Each jaw carries one finger of an air gripper and slides 10 mm towards the axis. Sizes in mm from its underside below the finger pin, x outward, z up, jaw fully out.
1. Guide: aluminium T-slot, 24.5 wide and 8 high before hard anodising, which takes 0.025 off both; 17 wide above.
2. Axis at x −45.5, where three jaws close in at 120°.
3. Fixed cover, reaching 20.75 from the axis; underside at z 19.0.
4. Drive: hardened T-hook, 12 wide, 8.5 high, 4.5 thick, 4 mm web with 5 mm of room behind the hook, 0.6 root radii, 0.45 chamfers. Its outer face leans 35° from z, outward going down, through (−25.2, 18.7) at the hook's top. Drop 14.3; pull 1,775 N, push 1,893 N, square to that face.
5. Entry from outside, before the cover is fitted, with the hook raised 6.6.
6. Finger face at z 21.5: M5 screws at x ±10, cross key 8 × 4 and 6 mm pin at x 0; 858 N, 20 above. In the outer end, at z 5, a 5 mm target pin for a proximity switch.
7. Coolant and chips; 1,800 yearly.

The foot slides and the hook slot rubs under load, so the jaw is milled from 16MnCr5, case-hardened and ground. The foot is ground to its own anodised slot, for 0.03 to 0.04 mm of play in width and height; 24.44 × 7.94 mm is its nominal size after grinding. Three shallow grooves across the sole hold grease.

The sloping T-slot is 12.3 × 4.56 mm, which leaves 0.06 mm of play in the driving direction. Its lips are 4.5 mm thick. Fully closed, the hook's top is 4.4 mm above the sole, and contact is 5.9 mm wide by 5.3 mm along the slope: 1,775 / 31 = 57 MPa. The slot's roots have 0.6 mm radii.

The lips stop short at the top and end in 20° ramps. The raised hook can therefore enter and draw the jaw in as it sinks.

The tail is 18.7 mm high to pass under the cover. Its 120° point keeps closed jaws 0.87 mm apart. The finger pads are 28.5 mm long overall and stop 0.5 mm short of the cover.

The model, in CadQuery:

```python
"""Jaw. Base jaw; x points outward."""

from math import cos, radians, sin, tan
import cadquery as cq

M5 = (5, 0.8, 4.2)
EDGE = 0.3  # broken edges and the mouths of holes
DRILL_POINT = 140
CYL_D, CYL_H = 100, 30
FLOOR = 5
REAM_STOCK, REAM_ROOM = 0.2, 0.7  # the drilled hole under a reamed one
BODY_D = 121
SPIGOT_H = 4
GUIDE_FLOOR = 9.5
GUIDE_W = 24.5
GUIDE_H = 8
PISTON_H = 6.7
STEM_SEAT_H = -1.3
PISTON_TOP = CYL_H - SPIGOT_H
PISTON_STROKE = PISTON_TOP - PISTON_H - FLOOR
WEDGE_ANGLE = 35
WEDGE_L = 33.5
HOOK_R = 20.3  # where a hook's outer face meets the wedge's top
HOOK_W = 12
HOOK_T = 4.5
WEB_W = 4
HOOK_ROOT, HOOK_EDGE = 0.6, 0.45  # radius in every root of hook and T-slot, and the chamfer that clears it
HOOK_PLAY, HOOK_SIDE_PLAY = 0.06, 0.3
GREASE_D, GREASE_DEPTH = 3, 0.4  # round grease grooves in the sole
WEDGE_TOP = PISTON_TOP + STEM_SEAT_H + WEDGE_L
WEDGE_RATIO = tan(radians(WEDGE_ANGLE))
JAW_STROKE = PISTON_STROKE * WEDGE_RATIO
JAW_R = 45.5  # open
JAW_H, TAIL_H, NECK_W, PADS_L = 21.5, 18.7, 16, 28.5
GUIDE_PLAY, NECK_FILLET = 0.06, 0.5
FOOT_W, FOOT_H = GUIDE_W - GUIDE_PLAY, GUIDE_H - GUIDE_PLAY
KEY_W, KEY_DEPTH = 8, 4
FINGER_PITCH, FINGER_THREAD, FINGER_DRILL = 20, 10, 11.5  # 8 of full thread and the tap's lead
LOCATOR_D, LOCATOR_DEPTH = 6, 8
DOG_D, DOG_H = 5, 5  # for a proximity switch's target pin
DOG_DEPTH = 10
GREASE_X = (-8, -1, 6)  # across the sole
SLOT_W, SLOT_H, MOUTH_W = HOOK_W + HOOK_SIDE_PLAY, HOOK_T + HOOK_PLAY, WEB_W + HOOK_SIDE_PLAY
LIP_T, TIP_ROOM = 4.5, 0.5
LIP_END = 0.8  # up the slope from the hook's top edge; above it the slot's floor lies bare and stops the jaw on the lifted hook
LIP_LEAD_L, LIP_LEAD_ANGLE = 1.2, 20  # the ramp on which the sinking hook draws the jaw in
LIP_LEAD = LIP_LEAD_L * tan(radians(LIP_LEAD_ANGLE))
FOOT_LEAD = 0.6  # on the ends of the flanges that enter the body
TAIL_TIP = JAW_STROKE + TIP_ROOM - JAW_R  # the three pointed tails close up round the axis
JAW_Z = CYL_H + GUIDE_FLOOR + GUIDE_PLAY / 2
FLANGE_END = (JAW_Z + FOOT_H - WEDGE_TOP) / cos(radians(WEDGE_ANGLE)) + (HOOK_T + LIP_T) * WEDGE_RATIO - FOOT_LEAD  # measured like LIP_END


def polar(radius, angle, offset=0):
    """The point at a radius along a direction, and offset to the left of it."""
    a = radians(angle)
    return radius * cos(a) - offset * sin(a), radius * sin(a) + offset * cos(a)


def hook_plane(x, z):
    """The plane square to a hook, with its origin on the hook's outer face and its x pointing out of that face."""
    a = radians(WEDGE_ANGLE)
    return cq.Plane(origin=(x, 0, z), xDir=(cos(a), 0, sin(a)), normal=(-sin(a), 0, cos(a)))


floor, roof = HOOK_PLAY / 2, HOOK_PLAY / 2 - SLOT_H


def tail_room(plane):
    """A jaw's tail, square to its slope: the T-slot and the two lips."""
    start = cq.Workplane(plane).workplane(offset=-CYL_D / 2).plane
    back, side, mouth = -HOOK_T - LIP_T, FOOT_W / 2, MOUTH_W / 2
    outline = (
        cq.Workplane(start)
        .polyline([
            (back, FOOT_LEAD - side), (back + FOOT_LEAD, -side), (back + CYL_D, -side),
            (back + CYL_D, side), (back + FOOT_LEAD, side), (back, side - FOOT_LEAD),
        ])
        .close()
        .extrude(CYL_D)
    )
    slot = (
        cq.Workplane(start)
        .center(-HOOK_T / 2, 0)
        .rect(SLOT_H, SLOT_W)
        .extrude(CYL_D)
        .edges(cq.selectors.ParallelDirSelector(plane.zDir))
        .fillet(HOOK_ROOT)
    )
    opening = (
        cq.Workplane(start)
        .polyline([
            (-JAW_H, -mouth), (roof - HOOK_EDGE, -mouth), (roof, -mouth - HOOK_EDGE),
            (-HOOK_T / 2, -mouth - HOOK_EDGE), (-HOOK_T / 2, mouth + HOOK_EDGE),
            (roof, mouth + HOOK_EDGE), (roof - HOOK_EDGE, mouth), (-JAW_H, mouth),
        ])
        .close()
        .extrude(CYL_D)
    )
    return outline.cut(slot).cut(opening)


def stepped_hole(d, depth, core, core_depth, mouth=EDGE):
    """The room of a tapped or reamed hole, down from the origin: chamfered mouth, full size, and the drilled hole below it."""
    point = core / 2 / tan(radians(DRILL_POINT / 2))
    return (
        cq.Workplane("XZ")
        .polyline([
            (0, 0), (d / 2 + mouth, 0), (d / 2, -mouth), (d / 2, -depth),
            (core / 2, -depth), (core / 2, -core_depth), (0, -core_depth - point),
        ])
        .close()
        .revolve(360, (0, 0, 0), (0, 1, 0))
    )


def tapped(thread, depth, drilled, mouth=EDGE):
    return stepped_hole(thread[0], depth, thread[2], drilled, mouth)


def reamed(d, depth, fit=0):
    return stepped_hole(d + fit, depth, d - REAM_STOCK, depth + REAM_ROOM)


finger_thread = tapped(M5, FINGER_THREAD, FINGER_DRILL)
locator = reamed(LOCATOR_D, LOCATOR_DEPTH)
end = (PADS_L / 2, 0, 0)
slope = hook_plane(HOOK_R - JAW_R, WEDGE_TOP - JAW_Z)

# the T
neck = (
    cq.Workplane("YZ", origin=end)
    .center(0, JAW_H / 2)
    .rect(NECK_W, JAW_H)
    .extrude(TAIL_TIP - PADS_L / 2)
)
jaw = (
    cq.Workplane("YZ", origin=end)
    .center(0, FOOT_H / 2)
    .rect(FOOT_W, FOOT_H)
    .extrude(TAIL_TIP - PADS_L / 2)
    .edges("|X")
    .chamfer(EDGE)
    .union(neck)
    .edges("|X")
    .filter(lambda e: abs(abs(e.Center().y) - NECK_W / 2) + abs(e.Center().z - FOOT_H) < 0.01)
    .fillet(NECK_FILLET)
)

# low tail, cross slot and the two pads
above_tail = (
    cq.Workplane("XY")
    .box(JAW_R, 2 * NECK_W, JAW_H, centered=(False, True, False))
    .edges("|Y")
    .fillet(NECK_FILLET)
    .translate((-PADS_L / 2 - JAW_R, 0, TAIL_H))
)
key = cq.Workplane("XY").box(KEY_W, FOOT_W, KEY_DEPTH).translate((0, 0, JAW_H - KEY_DEPTH / 2))
jaw = jaw.cut(above_tail).cut(key).faces(">Z").edges().chamfer(EDGE)

# the tail's point, its sloping face and the T-slot for the hook
point = (
    cq.Workplane("XY", origin=(TAIL_TIP, 0, 0))
    .polyline([(0, 0), polar(BODY_D, -60), polar(BODY_D, 60)])
    .close()
    .extrude(JAW_H)
)
jaw = jaw.intersect(point).intersect(tail_room(slope))

# upper end of the lips with its ramp, and the lead-in on the flanges
lip_end = (
    cq.Workplane(cq.Plane(origin=slope.origin, xDir=slope.xDir, normal=(0, -1, 0)))
    .polyline([
        (floor, LIP_END - LIP_LEAD_L), (floor, JAW_H), (-JAW_H, JAW_H), (-JAW_H, LIP_END),
        (roof - LIP_LEAD, LIP_END), (roof, LIP_END - LIP_LEAD_L),
    ])
    .close()
    .extrude(NECK_W, both=True)
)
flange_lead = (
    cq.Workplane(slope)
    .workplane(offset=FLANGE_END)
    .center(-HOOK_T - LIP_T, 0)
    .rarray(1, (FOOT_W + NECK_W) / 2, 1, 2)
    .rect(2 * (FOOT_LEAD + NECK_FILLET) / WEDGE_RATIO, (FOOT_W - NECK_W) / 2)
    .extrude(LIP_T)
)
jaw = jaw.cut(lip_end).cut(flange_lead)

# grease grooves
grooves = (
    cq.Workplane("XZ")
    .pushPoints([(x, GREASE_DEPTH - GREASE_D / 2) for x in GREASE_X])
    .circle(GREASE_D / 2)
    .extrude(FOOT_W, both=True)
)
jaw = jaw.cut(grooves)

# finger screws, locating hole and the hole in the end face
for x in (-FINGER_PITCH / 2, FINGER_PITCH / 2):
    jaw = jaw.cut(finger_thread.translate((x, 0, JAW_H)))
jaw = jaw.cut(locator.translate((0, 0, JAW_H - KEY_DEPTH)))
jaw = (
    jaw.faces(">X")
    .workplane(origin=(PADS_L / 2, 0, DOG_H))
    .cskHole(DOG_D, DOG_D + 2 * EDGE, 90, DOG_DEPTH)
)

result = jaw
```
